Three hundred of these a year turn a toggle's push into torque on the knife shaft of a pneumatic shear. From the shaft's axis, with the knife shut, the toggle's 5 mm pin lies 36 mm ahead and 0.55 mm up, in a bought bush 7 mm outside and 5 mm long; links stand on both sides of it, 5.8 mm apart. The pin pushes down with 685 N, and the lever swings up 10.7° from there. The shaft offers a 10.015 mm ground square, 11 mm long, in a slot 13 mm wide. A piston rod passes 9 mm above the axis and ends at most 12 mm ahead of it; the eye on its end then reaches 30 mm ahead, 11 mm above the axis and, from 19 mm ahead, 12.5 mm. A floor lies 5 mm below the axis from 24 mm ahead, and the base, under the hub, 10.5 mm below the axis. The joint to the shaft must have no play.

Space above and below decides the outline, and the pin's load decides the steel. The hub has a 9 mm radius, but its back is flattened to 8.4 mm, which lets it pass about 0.5 mm under the piston rod. From there the lever narrows to a waist and ends in an eye of 5 mm radius, about half a millimetre over the floor.

The hub is 11 mm wide to use the full length of the square. From 27 mm out, both sides are milled away to leave a 5 mm tongue between the links. There the moment is 685 N × 9 mm = 6.2 N m, about 90 MPa, so 42CrMo4 has plenty in hand, also for the press on the shaft. A 1 mm radius eases the step.

The lever is milled from both sides. The square is broached at 10 mm for a light press, with a lead-in for the shaft, and the eye is reamed for its bush. Blackening hardly changes the fits.

CAD program (FreeCAD, mm):

```python
"""Lever. A wide hub on the shaft's square and a tongue between the lower links.
It is drawn on its side, as with the knife shut: z is the shaft's axis, x points ahead and y up. The shaft comes in from -z."""

from math import acos, atan2, cos, degrees, dist, hypot, radians, sin, sqrt, tan

import FreeCAD as App
import Part
from FreeCAD import Vector

LEAD_IN = 0.3  # chamfer of bores and pin ends
PRESS_LEAD_IN = 0.5
PIVOT_X, PIVOT_Z = 15, 17
PIVOT = (PIVOT_X, PIVOT_Z)
BUSH_WALL = 1
SQUARE = 10
SQUARE_R = 1.5
SQUARE_PILOT_D = 10.3
ANCHOR = (45, 50)
UPPER_L = 17
LOWER_L = 16
LEVER_L = 36
LINK_R = 5
PIN_D = 5
LEVER_HUB_R, LEVER_HUB_W, LEVER_HUB_X, LEVER_WAIST, LEVER_BLEND_R, LEVER_T = 9, 11, 27, (24, 4.3), 25, 5
LEVER_BACK_R, LEVER_BACK_WAIST = 8.4, (18, 4)  # its back is flattened under the piston rod
LINK_BORE = PIN_D + 2 * BUSH_WALL
ROOT_R = 1
ARM_L = 75


def turned(point, angle):
    c, s = cos(radians(angle)), sin(radians(angle))
    return point[0] * c - point[1] * s, point[0] * s + point[1] * c


def heading(a, b):
    return degrees(atan2(b[1] - a[1], b[0] - a[0]))


def meeting(a, reach_a, b, reach_b):
    """Where two links from the pins a and b meet, on the right of the way from a to b."""
    span = dist(a, b)
    way = turned((reach_a, 0), heading(a, b) - degrees(acos((reach_a**2 + span**2 - reach_b**2) / (2 * reach_a * span))))
    return a[0] + way[0], a[1] + way[1]


LEVER_RISE = heading(PIVOT, meeting(PIVOT, LEVER_L, ANCHOR, UPPER_L + LOWER_L))  # with the toggle straight and the knife shut
LEVER_EYE = turned((LEVER_L, 0), LEVER_RISE)


def rounding(before, corner, after, radius):
    """Start, middle and end of the arc that rounds a corner."""
    to_before = (before - corner).normalize()
    to_after = (after - corner).normalize()
    half = to_before.getAngle(to_after) / 2
    setback = radius / tan(half)
    inward = (to_before + to_after).normalize()
    return (
        corner + to_before * setback,
        corner + inward * (radius / sin(half) - radius),
        corner + to_after * setback,
    )


def outline(*corners):
    """A wire through corners (x, y) or (x, y, radius)."""
    points = [Vector(c[0], c[1], 0) for c in corners]
    arcs = []
    for i, corner in enumerate(corners):
        if len(corner) > 2:
            arcs.append(rounding(points[i - 1], points[i], points[(i + 1) % len(points)], corner[2]))
        else:
            arcs.append((points[i],))
    edges = []
    for arc, following in zip(arcs, arcs[1:] + arcs[:1]):
        if len(arc) > 1:
            edges.append(Part.Arc(*arc).toShape())
        edges.append(Part.LineSegment(arc[-1], following[0]).toShape())
    return Part.Wire(edges)


def tangent_point(radius, point, side):
    """Where a line from the point touches the circle about the origin, above (1) or below (-1)."""
    return turned((radius, 0), heading((0, 0), point) + side * degrees(acos(radius / hypot(*point))))


def square_outline(oversize=0.0, corner=SQUARE_R):
    half = (SQUARE + oversize) / 2
    radius = corner + oversize / 2
    return outline((-half, -half, radius), (half, -half, radius), (half, half, radius), (-half, half, radius))


def lever_outline():
    """Waisted, to pass between the piston rod with its eye and the floor."""
    flanks = []
    for side, hub, (along, half) in ((-1, LEVER_HUB_R, LEVER_WAIST), (1, LEVER_BACK_R, LEVER_BACK_WAIST)):
        waist = turned((along, side * half), LEVER_RISE)
        on_hub = tangent_point(hub, waist, side)
        on_eye = tangent_point(LINK_R, (waist[0] - LEVER_EYE[0], waist[1] - LEVER_EYE[1]), -side)
        flanks.append([Vector(*on_hub, 0), Vector(*waist, 0), Vector(LEVER_EYE[0] + on_eye[0], LEVER_EYE[1] + on_eye[1], 0)])
    belly, back = flanks
    belly_blend = rounding(*belly, LEVER_BLEND_R)
    back_blend = rounding(*back, LEVER_BLEND_R)

    # the back has two flats, one level and one in line with the flank
    slant = heading((0, 0), (back[0].x, back[0].y))
    ridge = Vector(*turned((LEVER_BACK_R / cos(radians((90 - slant) / 2)), 0), (90 + slant) / 2), 0)
    flat_end = Vector(-sqrt(LEVER_HUB_R**2 - LEVER_BACK_R**2), LEVER_BACK_R, 0)

    edges = [
        Part.LineSegment(belly[0], belly_blend[0]),
        Part.Arc(*belly_blend),
        Part.LineSegment(belly_blend[2], belly[2]),
        Part.Arc(belly[2], Vector(LEVER_EYE[0] + LINK_R, LEVER_EYE[1], 0), back[2]),
        Part.LineSegment(back[2], back_blend[2]),
        Part.Arc(*back_blend[::-1]),
        Part.LineSegment(back_blend[0], ridge),
        Part.LineSegment(ridge, flat_end),
        Part.Arc(flat_end, Vector(-LEVER_HUB_R, 0, 0), belly[0]),
    ]
    return Part.Wire([edge.toShape() for edge in edges])


bottom = Vector(0, 0, -LEVER_HUB_W / 2)
width = Vector(0, 0, LEVER_HUB_W)

lever = Part.Face(lever_outline()).translated(bottom).extrude(width)
for side in (1, -1):
    cheek = Part.Face(outline((LEVER_HUB_X, side * LEVER_T / 2, ROOT_R), (ARM_L, side * LEVER_T / 2), (ARM_L, side * LEVER_HUB_W), (LEVER_HUB_X, side * LEVER_HUB_W)))
    cheek = cheek.rotated(Vector(0, 0, 0), Vector(1, 0, 0), 90).translated(Vector(0, -ARM_L, 0))
    lever = lever.cut(cheek.extrude(Vector(0, 2 * ARM_L, 0)))

# reamed hole for the link's bush, with a lead-in at both mouths
lever = lever.cut(Part.makeCylinder(LINK_BORE / 2, LEVER_HUB_W, Vector(*LEVER_EYE, -LEVER_HUB_W / 2)))
for side in (1, -1):
    lever = lever.cut(Part.makeCone(LINK_BORE / 2 + LEAD_IN, LINK_BORE / 2, LEAD_IN, Vector(*LEVER_EYE, side * LEVER_T / 2), Vector(0, 0, -side)))

# a broached square, with its pilot hole and a lead-in at its mouth
lever = lever.cut(Part.Face(square_outline()).translated(bottom).extrude(width))
lever = lever.cut(Part.makeCylinder(SQUARE_PILOT_D / 2, LEVER_HUB_W, bottom))
mouth = square_outline(2 * PRESS_LEAD_IN).translated(bottom)
throat = square_outline().translated(bottom + Vector(0, 0, PRESS_LEAD_IN))
lever = lever.cut(Part.makeLoft([mouth, throat], True, True))

result = lever.removeSplitter()
Part.show(result)
```
